A stepper motor's rear bearing and its optical encoder both sit on this end piece. Datum: the joint face on the stator, heights running rearward; x points to the lead exit.

- Stator: 60 mm square with 10 mm corner cuts, bore 35 mm. Bearing within 0.02 mm of its axis.
- Bearing 26 × 8 mm, from 1.6 to 9.6, held both ways; 27 N radial, 60 N axial. A sleeve must reach its 15.1 mm inner ring from behind.
- Coil ends: 53.6 mm across flats, bore 37.6 mm, 7.7 mm high. A board tab 12.4 mm wide leaves along +x, 6 to 7.2 high.
- M3 clamping screws at (-16.5, 26), cover screws at (16.5, 26), each with its quarter turns.
- Cover: joint at 12, centred in a 47.24 mm seat.
- Encoder, turned 15 degrees: board underside at 14.5, M2 screws at (±8.5, ±13); reader pegs of 1.98 mm at (±4, 11), ending at 13.
- 20,000 a year.

Bearing and encoder reader must share one axis, so both are located in the same piece. It is die-cast in A380; joint face, 35 mm spigot and 26.01 mm bearing seat are turned together, and the reader's two holes are reamed to 2 mm.

The seat's floor stops the bearing rearward and a groove for a standard 26 mm circlip stops it forward. A 16 mm hole passes the sleeve that presses on the inner ring.

The room for the coil ends is 9 mm deep, which leaves a 3 mm end wall. The encoder's M2 holes are 6.4 mm deep, more than that wall and their 2.5 mm posts together, but they run into the solid wall of the bearing hub. The posts are faced to one height.

A 15 mm notch lets the board's tab out. A cast ring, 47 mm across and 1.2 mm high, centres the cover with 0.12 mm of play a side.

The part in build123d (millimetres):

```python
"""Rear bell."""

import math
from functools import cache
from build123d import *

FRAME = 60
SIDE = 40  # flat side between two channels
CHANNEL_R = 5
SIDE_R = 3
DRAFT = 1  # outside of the die castings
CORE_DRAFT = 2  # their inside
CAST_R = 0.6  # in their inside corners
STOCK = 0.5  # on cast faces that are turned
SCREW_ACROSS, SCREW_OUT = 16.5, 26  # cover screws; the tie screws mirror them
BORE = 35
POLES = 8
YOKE = 26  # axis to the inside of the yoke
BELL_L = 12
SPIGOT_D, SPIGOT_H = BORE, 1.5  # centres the bell in the stator's bore by a transition fit, JS6/js6
HUB_D = 36
ROOM, ROOM_R = 27.2, 3  # octagonal room for the coil ends
REAR_ROOM_DEPTH = 9
SEAT_DEPTH = 9.6  # joint face to the floor of the bearing seat
RELIEF_D, RELIEF = 20, 0.6  # clears the inner ring
REAR_HOLE = 16
LEAD_IN = 0.3
WIRE_NOTCH_W = 15
RING_D, RING_W, RING_H, RING_DRAFT = 47, 2, 1.2, 15  # centres the cover by the four inside corners of its cross
POST_X, POST_Y, POST_D, POST_H = 8.5, 13, 5, 2.5  # carry the encoder board
BOSS_W, BOSS_H = 4.5, 2  # beside two of the posts, with the holes that locate the reader
LOCATOR_D, LOCATOR_REAMED, LOCATOR_DRILL, LOCATOR_DRILLED, LOCATOR_LEAD_IN = 2, 1.6, 1.8, 2.3, 0.2  # H7
M2_THREAD, M2_DRILLED = 5, 6.4
COVER_THREAD, COVER_DRILLED = 7, 9
BEARING_D = 26
BEARING_W = 8
SEAT_D = BEARING_D + 0.01
GROOVE_D, GROOVE_W = 27.2, 1.3
ENCODER_TURN = 15  # sets reader, socket and line driver into the arms of the cover
READER_PEG_X = 4
READER_PEG_Y = 11
UP = (Align.CENTER, Align.CENTER, Align.MIN)
DOWN = (Align.CENTER, Align.CENTER, Align.MAX)
FROM_X = (Align.MIN, Align.CENTER)


def turned(x, y, degrees):
    c, s = math.cos(math.radians(degrees)), math.sin(math.radians(degrees))
    return x * c - y * s, x * s + y * c


def four_times(x, y):
    return [turned(x, y, 90 * k) for k in range(4)]


def lean(height, degrees=DRAFT):
    """How far a drafted face leans over that height."""
    return height * math.tan(math.radians(degrees))


COVER_SCREWS = four_times(SCREW_ACROSS, SCREW_OUT)
TIE_SCREWS = four_times(-SCREW_ACROSS, SCREW_OUT)
BOARD_HOLES = [(sx * POST_X, sy * POST_Y) for sy in (1, -1) for sx in (1, -1)]
POSTS = [turned(x, y, ENCODER_TURN) for x, y in BOARD_HOLES]
POLE_ANGLES = [360 / POLES * k for k in range(POLES)]
HALF_POLE = 180 / POLES
SLOT_ANGLES = [a + HALF_POLE for a in POLE_ANGLES]
READER_PEGS = [(side * READER_PEG_X, READER_PEG_Y) for side in (1, -1)]
LOCATORS = [turned(x, y, ENCODER_TURN) for x, y in READER_PEGS]
FRAME_CORNERS = [(*turned(x, y, 90 * k), r) for k in range(4) for x, y, r in
                 ((FRAME / 2, SIDE / 2, SIDE_R), (SIDE / 2, SIDE / 2, CHANNEL_R), (SIDE / 2, FRAME / 2, SIDE_R))]


def rounded(corners):
    """A polygon from (x, y, radius) corners."""
    with BuildSketch() as outline:
        Polygon(*[(x, y) for x, y, r in corners], align=None)
        for x, y, r in corners:
            if r:
                fillet(outline.vertices().sort_by_distance((x, y, 0))[0], r)
    return outline.sketch


def octagon(apothem, radius=0):
    reach = apothem / math.cos(math.radians(HALF_POLE))
    return rounded([(*turned(reach, 0, a), radius) for a in SLOT_ANGLES])


def drafted(outline, start, height, degrees=DRAFT, edge=0):
    """An outline extruded up or down from z = start, its walls leaning in by the draft, its far edge rounded."""
    base = Plane((0, 0, start), z_dir=(0, 0, math.copysign(1, height)))
    with BuildPart() as prism:
        extrude(Pos(0, 0, start) * outline, abs(height), dir=base.z_dir)
        walls = [face for face in prism.faces() if abs(face.normal_at().Z) < 0.5]
        draft(walls, base, degrees)
        if edge:
            fillet(prism.faces().sort_by(Axis(base.origin, base.z_dir))[-1].edges(), edge)
    return prism.part


def add_bearing_hub(room_depth):
    """Cores out the room for the coil ends and raises the hub with its cored bearing seat."""
    top = -SPIGOT_H - STOCK
    root, seat, floor = HUB_D / 2 + lean(room_depth - top, CORE_DRAFT), (BEARING_D - STOCK) / 2, SEAT_DEPTH - STOCK
    hub = rounded([(0, top, 0), (HUB_D / 2, top, 0), (root, room_depth, CAST_R), (root + 2, room_depth, 0), (root + 2, room_depth + 1, 0),
                   (0, room_depth + 1, 0)])
    core = rounded([(0, top, 0), (seat, top, 0), (seat - lean(floor - top, CORE_DRAFT), floor, CAST_R), (RELIEF_D / 2, floor, 0),
                    (RELIEF_D / 2 - lean(RELIEF + STOCK, 20), SEAT_DEPTH + RELIEF, CAST_R), (0, SEAT_DEPTH + RELIEF, 0)])
    add(drafted(octagon(ROOM, ROOM_R), -STOCK, room_depth + STOCK, CORE_DRAFT, CAST_R), mode=Mode.SUBTRACT)
    revolve(Plane.XZ * hub, Axis.Z)
    revolve(Plane.XZ * core, Axis.Z, mode=Mode.SUBTRACT)


def bell_lathe_cut(hole):
    """What the lathe takes off the inner side of a bell: joint face, spigot, bearing seat and shaft hole."""
    top, spigot, seat = -SPIGOT_H, SPIGOT_D / 2, SEAT_D / 2
    with BuildSketch(Plane.XZ) as cut:
        Polygon((0, top - 2), (FRAME, top - 2), (FRAME, 0), (spigot, 0), (spigot, top + LEAD_IN), (spigot - LEAD_IN, top),
                (seat + LEAD_IN, top), (seat, top + LEAD_IN), (seat, SEAT_DEPTH), (hole / 2, SEAT_DEPTH),
                (hole / 2, 2 * BELL_L), (0, 2 * BELL_L), align=None)
    return cut.sketch


def wire_notch(reach=FRAME / 2 + 2):
    """The way for the coil board's tab through the rear bell's wall."""
    with BuildPart() as notch:
        with BuildSketch(Plane.XY.offset(-STOCK)):
            with Locations((YOKE - 1, 0)):
                Rectangle(reach - YOKE + 1, WIRE_NOTCH_W, align=FROM_X)
        extrude(amount=REAR_ROOM_DEPTH + STOCK, taper=CORE_DRAFT)
    return notch.part


@cache
def cast_rear_bell():
    with BuildPart() as bell:
        add(drafted(rounded(FRAME_CORNERS), -STOCK, BELL_L + STOCK))
        with Locations((0, 0, BELL_L)):
            Cone(RING_D / 2, RING_D / 2 - lean(RING_H, RING_DRAFT), RING_H, align=UP)
            Cone(RING_D / 2 - RING_W, RING_D / 2 - RING_W + lean(RING_H, RING_DRAFT), RING_H, align=UP, mode=Mode.SUBTRACT)
            with Locations(*POSTS):
                Cone(POST_D / 2 + lean(POST_H + STOCK, 5), POST_D / 2, POST_H + STOCK, align=UP)
        for post, locator in zip(POSTS, LOCATORS):
            with BuildSketch(mode=Mode.PRIVATE) as boss:
                SlotCenterPoint((Vector(post) + Vector(locator)) / 2, locator, BOSS_W)
            add(drafted(boss.sketch, BELL_L, BOSS_H, 5))
        inside_ring = bell.faces().filter_by(Plane.XY).sort_by_distance((0, 0, BELL_L))[0]
        fillet([edge for foot in inside_ring.inner_wires() for edge in foot.edges()], CAST_R)
        add_bearing_hub(REAR_ROOM_DEPTH)
        add(wire_notch(), mode=Mode.SUBTRACT)
    return bell.part


def tapped_blind(d, pitch, thread, drilled):
    """A blind tapped hole that goes down from z = 0: thread, tap drill and the drill's point."""
    core = (d - pitch) / 2
    with BuildPart() as hole:
        with BuildSketch(Plane.XZ):
            Polygon((0, 0), (0, -drilled - lean(core, 31)), (core, -drilled), (core, -thread), (d / 2, -thread), (d / 2, 0), align=None)
        revolve(axis=Axis.Z)
    return hole.part


def locator_hole():
    """A blind reamed hole that goes down from z = 0, with its lead-in and the drill's point."""
    reamed, drilled = LOCATOR_D / 2, LOCATOR_DRILL / 2
    with BuildPart() as hole:
        with BuildSketch(Plane.XZ):
            Polygon((0, 0), (0, -LOCATOR_DRILLED - lean(drilled, 31)), (drilled, -LOCATOR_DRILLED), (drilled, -LOCATOR_REAMED),
                    (reamed, -LOCATOR_REAMED), (reamed, -LOCATOR_LEAD_IN), (reamed + LOCATOR_LEAD_IN, 0), align=None)
        revolve(axis=Axis.Z)
    return hole.part


with BuildPart() as bell:
    add(cast_rear_bell())
    revolve(bell_lathe_cut(REAR_HOLE), Axis.Z, mode=Mode.SUBTRACT)
    with Locations((0, 0, SEAT_DEPTH - BEARING_W)):  # circlip groove
        Cylinder(GROOVE_D / 2, GROOVE_W, align=DOWN, mode=Mode.SUBTRACT)
    with Locations(*TIE_SCREWS):
        Hole(3 / 2)
    with Locations(*[(x, y, BELL_L) for x, y in COVER_SCREWS]):
        add(tapped_blind(3, 0.5, COVER_THREAD, COVER_DRILLED), mode=Mode.SUBTRACT)
    with Locations(*[(x, y, BELL_L + POST_H) for x, y in POSTS]):
        Cylinder(POST_D, 2 * STOCK, align=UP, mode=Mode.SUBTRACT)  # faced
        add(tapped_blind(2, 0.4, M2_THREAD, M2_DRILLED), mode=Mode.SUBTRACT)
    with Locations(*[(x, y, BELL_L + BOSS_H) for x, y in LOCATORS]):
        add(locator_hole(), mode=Mode.SUBTRACT)

result = bell.part
```
